An electrician corrects our transformer's voltage by moving a cable between seven tap tabs on the front of each coil. Your board carries the tabs and keeps tool forces off the winding.

Datum: coil axis, mid-height, on the coil's flat front. Sideways, loops of the winding leave it free from -6 to +41 mm. The coil is 234 mm high. Taut tapes, 7 mm wide, hold the board 5 mm from each end.

The tabs are 16 x 36 x 3.42 mm with 2 mm corners. Their bolts lie at +21 mm, at heights +100 to -20 in 20 mm steps, and their backs 14 mm forward. Behind each is a bolt head 14 mm across and 3.5 high. Toward the loops, left on one coil and right on the other, each has a 4 mm hole 13 mm from the bolt, for a 3.5 x 13 mm tapping screw into the board, and a 10 mm wide tail.

Loads are 6 N m from a spanner and 150 N by hand. Hot spots reach 220 °C. We build 4,000 a year, two per transformer.

The spanner's torque must end in the board, so each tab lies in a milled groove 16.3 mm wide and 4 mm deep. A turning tab bears on the groove's walls near its ends, about 32 mm apart, with 6/0.032 = 190 N. Ribs of 3.7 mm remain between grooves and stand slightly above the tabs.

The groove floors are 14 mm from the back, level with the tabs' backs, which makes the board 18 mm thick. It is 40 mm wide and fits the free flat.

Under each bolt is a recess 15 mm across and 3.8 deep. The 3.5 mm head cannot drop back out of its tab when the nut comes off. Pilot holes for the tab screws are drilled on both sides, so one board serves either coil. They stop 3 mm short of the back.

The taps need only the upper part, but the board runs the full 234 mm so that both tapes hold it. It is sawn and milled from pultruded high-temperature glass polyester, thermal class 220.

The model, in OpenSCAD:

```openscad
// Tap board. Its back lies on z = 0, with y up and z forward. The origin is on the line of the bolts at the coil's mid-height, 21 mm sideways from the coil's axis. It is drilled alike on both sides of the bolts, so that one board serves either coil.

$fn = 96;
eps = 0.01;

WIRE = [9, 4];
LAYER_TURNS = 21;
TURN_PITCH = 10;
MARGIN = 12;
WINDING_H = LAYER_TURNS * TURN_PITCH;
COIL_H = WINDING_H + 2 * MARGIN;
DUCT = 10;
TAPS = 7;
TAP_PITCH = 2 * TURN_PITCH;
TAP_Z = [for (k = [0 : TAPS - 1]) (WINDING_H - TURN_PITCH) / 2 - k * TAP_PITCH];  // from the middle of the coil
LOOP_H = DUCT + WIRE[1];  // a loop lies over a duct stick, which keeps its weld clear of the other turns
// its grooves take the spanner's torque, and its ribs keep the jumper off the next tap
TAP_BOARD_W = 40;
TAP_BOARD = 18;
TAB_PLAY = 0.3;
TAB_W = 16;
TAB_SCREW_X = 13;
PILOT_D = 3;
PILOT_DEPTH = 11;
RECESS_D = 15;
RECESS_DEPTH = 3.8;

// A blind hole down from z = 0
module hole(d, depth) {
    translate([0, 0, -depth])
        cylinder(d = d, h = depth + eps);
}

// Groove for one tab, with its floor on z = 0, and the holes in that floor
module tap_cut() {
    translate([-TAP_BOARD_W / 2 - eps, -(TAB_W + TAB_PLAY) / 2, 0])
        cube([TAP_BOARD_W + 2 * eps, TAB_W + TAB_PLAY, TAP_BOARD]);
    hole(RECESS_D, RECESS_DEPTH);
    for (x = [-TAB_SCREW_X, TAB_SCREW_X])
        translate([x, 0, 0])
            hole(PILOT_D, PILOT_DEPTH);
}

module board() {
    difference() {
        translate([-TAP_BOARD_W / 2, -COIL_H / 2, 0])
            cube([TAP_BOARD_W, COIL_H, TAP_BOARD]);
        for (y = TAP_Z)
            translate([0, y, LOOP_H])
                tap_cut();
    }
}

board();
```
